One of two upright bars that carry a tilting head and slide along a slotted post.

- Datum: the axis of the M6 screw that joins the bar to the head block; heights are measured down from it.
- Head block: flat face with a central tongue 7.9 mm wide and 2 mm high. Two 4 mm dowels stand 12 mm each side of the screw and reach 6 mm into the bar.
- Post: a clamping key's rib, 7.9 mm wide, stands 4 mm out of its face. An M6 lever stud passes through key and bar at 313 mm.
- Handset hanger: M4 screw at 159 mm, on the outer face.
- Lower stop: the bar meets the stand's legs when the lever is 62 mm above them.
- Above: the head's underside is 17 mm over the datum, and a 3.5 mm end cap must fit below it.
- Load: 27 N·m sideways, half of the head's moment.
- 100 a year.

The rib and the tongue lie on one line, so a bar with a slot along its inner face guides on both without any milling. A 32 × 16 mm half-profile in 6063-T6 has that slot, 8.2 mm wide. It needs only sawing to 388 mm, drilling, counterboring for the screw's head, reaming for the dowels, tapping and anodising.

That length puts the lower end 62 mm below the lever, where it acts as the stop. The upper end is 13 mm above the screw, which leaves room for the cap.

A single screw would let the head rock sideways. The two dowels take it instead: 27 N·m over 24 mm is 1.1 kN each, or about 47 MPa on 4 × 6 mm of aluminium.

The screw's head is sunk 4 mm into the outer face. The lever gets a plain 6.6 mm hole, and the hanger's M4 thread is cut in the web behind the slot.

The part in FreeCAD (millimetres):

```python
"""Front bar."""

import math
import FreeCAD as App
import Part
from FreeCAD import Vector

CLEAR = {2.5: 2.9, 3: 3.4, 4: 4.5, 5: 5.5, 6: 6.6, 8: 9}
DRILL_POINT = 140
PROFILE = 32
PROFILE_R = 2.5
SLOT_MOUTH, SLOT_LIP, SLOT_WIDE, SLOT_STRAIGHT, SLOT_DEEP, SLOT_BEVEL = 8.2, 2.2, 16.5, 4.8, 9.5, 0.5
CORNER_HOLE_D, CORNER_HOLE_AT = 4.2, 12
BAR_T = 16
BAR_L = 388
BAR_LEVER, BAR_HANGER, BAR_SCREW, BAR_SINK = 62, 216, 375, (11, 4)  # from the bar's lower end
BAR_DOWEL, BAR_DOWEL_AT, BAR_DOWEL_DEEP = (4, 12), (-12, 12), 6.7  # beside each bar's screw, against the arm's sideways moment
DOWEL_FIT = 0.02  # tight in one piece, sliding in the other


def tan(degrees):
    return math.tan(math.radians(degrees))


def drilled(d, depth, origin, direction):
    """A blind hole from origin along direction, with the drill's point."""
    hole = Part.makeCylinder(d / 2, depth, origin, direction)
    point = Part.makeCone(d / 2, 0, d / 2 / tan(DRILL_POINT / 2), origin + direction * depth, direction)
    return hole.fuse(point)


def bar_hole(d, z, depth=BAR_T):
    """A hole into the bar's plain face."""
    return Part.makeCylinder(d / 2, depth, Vector(0, -BAR_T, z), Vector(0, 1, 0))


def slot_section():
    """Slot 8, its mouth on y = 0."""
    floor = SLOT_WIDE / 2 - (SLOT_DEEP - SLOT_STRAIGHT)
    half = [(SLOT_MOUTH / 2 + SLOT_BEVEL, 0), (SLOT_MOUTH / 2, -SLOT_BEVEL), (SLOT_MOUTH / 2, -SLOT_LIP), (SLOT_WIDE / 2, -SLOT_LIP), (SLOT_WIDE / 2, -SLOT_STRAIGHT), (floor, -SLOT_DEEP)]
    points = half + [(-x, y) for x, y in reversed(half)]
    return Part.Face(Part.makePolygon([Vector(x, y, 0) for x, y in points + points[:1]]))


def bar_profile():
    """Half a profile: the slot faces the post at y = 0, the plain face looks to -y."""
    profile = Part.makeBox(PROFILE, BAR_T, BAR_L, Vector(-PROFILE / 2, -BAR_T, 0))
    profile = profile.makeFillet(PROFILE_R, [e for e in profile.Edges if abs(e.BoundBox.ZLength - BAR_L) < 0.01])
    cuts = [slot_section().extrude(Vector(0, 0, BAR_L))]
    for x in (-CORNER_HOLE_AT, CORNER_HOLE_AT):
        cuts.append(Part.makeCylinder(CORNER_HOLE_D / 2, BAR_L, Vector(x, -CORNER_HOLE_AT, 0)))
    return profile.cut(cuts)


def make_rear_bar():
    cuts = [bar_hole(CLEAR[6], BAR_SCREW), bar_hole(BAR_SINK[0], BAR_SCREW, BAR_SINK[1])]
    for x in BAR_DOWEL_AT:
        cuts.append(drilled(BAR_DOWEL[0] + DOWEL_FIT, BAR_DOWEL_DEEP, Vector(x, 0, BAR_SCREW), Vector(0, -1, 0)))
    return bar_profile().cut(cuts)


bar = make_rear_bar().cut([bar_hole(CLEAR[6], BAR_LEVER), bar_hole(4, BAR_HANGER)])

result = bar
Part.show(result)
```
